A hairpin heating element is held at one end only, inside a sheet-metal guard. This part joins the two and takes the cabinet's earth wire. Datum in mm: x 0 at the guard's end, positive outward; y 0 at its front face; z 0 at its underside.

- Element: two 8 mm tubes of 304 stainless along x, at y 16.3, z 15.05 and 48.45. They end at x 10.2, and the last 5 mm stay clear.
- Load: the element weighs about 0.1 kg, centred about 80 mm inside the guard.
- Guard: front sheet 1 mm thick, with 3.3 mm rivet holes at x -5.2, z 8.75 and 54.75. Inside it is free from z 1 to 62.5, with 1 mm bend radii.
- Earth: M4 screw and ring terminal, fitted from outside at y 20.5, z 31.75.
- Room beyond the guard's end: y 0 to 39.7, z 0 to 63.5.
- About 95 °C, with condensation when cold.
- 3,000 a year.

Type 304 stainless matches the tubes, so they can be TIG-welded to it with no coating to strip, and it needs no plating against condensation. The load is small: 1 N x 75 / 46 = about 2 N push and pull at the rivets. A 1.2 mm sheet, turret-punched and bent once, is enough.

The flange lies behind the guard's front. It is 58 mm high, which keeps it off the guard's bend radii. The web stands 0.4 mm beyond the guard's end, so it can be 63 mm high there. It widens only from y 4, past the end of its own bend at y 3.4.

The two 8.2 mm holes leave 0.1 mm round each tube for the weld.

Bare sheet would give an M4 screw 1.2 / 0.7 = 1.7 threads. A collar drawn 1.2 mm inward doubles that to 3.4 and leaves the outer face flat for the ring terminal.

The part in build123d (millimetres):

```python
"""End bracket.

x 0 is the web's outer face, 1.6 mm beyond the guard's end; y and z are as in the brief.
BRACKET_X and RIVET_X count from the guard's far end.
"""

from build123d import *

HANG = (Align.CENTER, Align.CENTER, Align.MAX)
ONWARD = (Align.MIN, Align.CENTER)
FRONT = 63.5
SHEET = 1
MIDDLE = FRONT / 2
BOTTOM = 31.8  # the web reaches back to this y
RIVET_X, RIVET_CENTRES, RIVET_HOLE = 172.6, 46, 3.3
BRACKET_X, BRACKET_T, BRACKET_H, FLANGE, FLANGE_H, NOTCH_Y = 179.4, 1.2, 63, 12.3, 58, 4
LEG_HOLE = 8.2
EARTH_Y = 20.5
EARTH_D = 4
BEND_R = 16.7
ELEMENT_Y = 16.3
COLLAR_H = 1.2
RIVETS = [(RIVET_X, MIDDLE + side * RIVET_CENTRES / 2) for side in (1, -1)]
LEGS = [MIDDLE + BEND_R, MIDDLE - BEND_R]

m = BRACKET_T / 2
with BuildPart() as bracket:
    with BuildSketch(Plane.XY.offset(MIDDLE)):
        with BuildLine():
            FilletPolyline((-FLANGE, SHEET + m), (-m, SHEET + m), (-m, BOTTOM), radius=BRACKET_T + m)
        trace(line_width=BRACKET_T)
    extrude(amount=FLANGE_H / 2, both=True)
    with BuildSketch(Plane.YZ), Locations((NOTCH_Y, MIDDLE)):
        Rectangle(BOTTOM - NOTCH_Y, BRACKET_H, align=ONWARD)
    extrude(amount=-BRACKET_T)
    with Locations(Plane.YZ * Pos(EARTH_Y, MIDDLE)):
        Cylinder((EARTH_D + BRACKET_T) / 2, BRACKET_T + COLLAR_H, align=HANG)
        Hole(EARTH_D / 2)
    with BuildSketch(Plane.YZ), Locations([(ELEMENT_Y, z) for z in LEGS]):
        Circle(LEG_HOLE / 2)
    with BuildSketch(Plane.XZ.offset(-SHEET)), Locations([(x - BRACKET_X, z) for x, z in RIVETS]):
        Circle(RIVET_HOLE / 2)
    extrude(amount=-BRACKET_T, mode=Mode.SUBTRACT)

result = bracket.part
```
